In a palletizing robot, a drive rod turns on taper bearings inside an iron fork. Its shaft is held directly in one ear; in the other ear, this part sits between shaft and ear.

Measured from the fork's middle: the bearing's inner ring ends at 19 mm, a lip seal for a 40 mm track runs from 21 to 28 mm, and the ear's 40 mm H7 bore runs from 32 to 52 mm. Beyond it an M30 × 1.5 locknut must press on the inner ring through this part, without pulling on the ear. The shaft is ground to 29.98 mm here.

The rod's peak is 46 kN, reversing, shared by both ears. No play may develop. Greased inside, wet outside. Two forks per robot: 3,000 a year.

A reversing load works any loose fit open, so the sleeve is pressed into its ear. For that the outside is ground to 40.05 mm, but not from end to end, which would fail the seal: its track would be forced through the ear's tight bore first, which can score it lengthwise and let water in, and it would be 0.05 mm over the upper limit of 40 h11 that the lip is made for. The first 12 mm from the inner ring are therefore ground to 39.95 mm and pass the ear with at least 0.05 mm to spare. A 1 mm taper then leads up to the press fit, which starts at 13 mm.

The bore is 29.99 mm, which slides over the 29.98 mm shaft; the press then closes it by about 0.64 of the interference. In an ear of 40.00 mm that is 0.64 · 0.05 = 0.032 mm, but in one at the top of H7, 40.025 mm, it is only 0.64 · 0.025 = 0.016 mm. Both take up the 0.01 mm of play. A bore of 30 mm would start with 0.02 mm and keep 0.004 mm of it in the widest ears. The length is 34 mm: from the inner ring at 19 mm to 53 mm, 1 mm proud of the ear's seat. The nut therefore meets the sleeve first and clamps only the bearing stack.

Half the peak on the ear's seat is 23,000 / (40 · 20) = 29 MPa, modest for iron. The sleeve is turned from 42CrMo4 bar, with 0.8 mm lead-ins at all four edges of its ends for pressing and sliding.

The model, in CadQuery:

```python
"""Thrust sleeve.

z = 0 is the end on the bearing's inner ring, 19 from the fork's middle; +z points toward the locknut.
"""

import cadquery as cq

LEAD_IN = 0.8
PRESS = 0.05
EYE_HALF = 29
FORK_SEAT = 52
ROD_BEARING_BORE = 30
SEAL_SEAT, CONE_SUNK = 40, 10  # seals run on 40; a cone's back lies 10 under the eye's face
SLEEVE_PLAY = 0.02
SEAL_TRACK, PRESS_TAPER = (39.95, 12), 1  # the sleeve's track, across and long, passes the ear freely; the taper leads from it up to the press fit

CONE_BACK = EYE_HALF - CONE_SUNK

track_r, track_end = SEAL_TRACK[0] / 2, SEAL_TRACK[1]
press_r = (SEAL_SEAT + PRESS) / 2
length = FORK_SEAT + 1 - CONE_BACK
bore = ROD_BEARING_BORE - SLEEVE_PLAY / 2  # the shaft is SLEEVE_PLAY under the bearing's bore; the press takes up the half that is left, in any H7 ear

result = (
    cq.Workplane("XZ")
    .polyline([
        (bore / 2, 0),
        (track_r - LEAD_IN, 0),
        (track_r, LEAD_IN),
        (track_r, track_end),
        (press_r, track_end + PRESS_TAPER),
        (press_r, length - LEAD_IN),
        (press_r - LEAD_IN, length),
        (bore / 2, length),
    ])
    .close()
    .revolve(360, (0, 0, 0), (0, 1, 0))
    .edges(cq.selectors.RadiusNthSelector(0))
    .chamfer(LEAD_IN)
)
```
